When the door of a drone's food box shuts, something has to keep it from being pushed inside. Two of these parts do that, at the top of the opening. Datum: the lintel's lower front edge, at the middle of the door; y runs inward, z up, in mm.
- The lintel is an aluminium tube, 20 deep, with its underside at z = 0.
- The shut door's inner face lies at y = 1.2, and its top edge at z = −1.5.
- The door has a finger notch from x = −18 to 18. The parts are centred at x = ±40.
- Foam behind the door reaches up to z = −6 and must swing past. The door turns about a hinge axis at y = −1.85, z = −209.25; the soft seal on the foam, when free, has its top rear edge at y = 22, z = −6.5.
- A hand may push the door with 100 N, shared by both.
- 600 a year, outdoors.

This is a plain block under the lintel, so I saw it from flat bar, 10 × 4 mm, in lengths of 20 mm. It is 6063-T6, so it can be welded to the aluminium lintel without a screw that could work loose over the food.

The thickness follows from two neighbours. At 4 mm it laps 2.5 mm behind the door's top edge and leaves 2 mm above the foam while the door is shut. Less remains once the door swings: the seal's rear edge runs on a radius of √(23.85² + 202.75²) = 204.15 mm, rises to z = −5.1 under the block's front edge and passes 1.1 mm below it. A 5 mm block would lap 3.5 mm, but clear the seal by only 0.1 mm, less than a stuck-on strip can be trusted to keep. The front face stands at y = 1.2 and meets the door's inner face directly.

A length of 20 mm puts it between 30 and 50 mm from the middle, clear of the finger notch. The door presses on 20 × 2.5 = 50 mm², so 50 N gives 1 MPa, too little to mark a plastic door. The 10 mm depth gives a long seam on the lintel.

The part in FreeCAD (millimetres):

```python
"""Door stop. The origin is the middle of its top face, which lies at x = ±40, y = 6.2, z = 0 from the brief's datum."""

import FreeCAD as App
import Part
from FreeCAD import Vector

DOOR_STOP = (20, 10, 4)  # so thin that the door's seal swings past below it

bar = Part.makeBox(*DOOR_STOP, Vector(-DOOR_STOP[0] / 2, -DOOR_STOP[1] / 2, -DOOR_STOP[2]))

result = bar
Part.show(result)
```
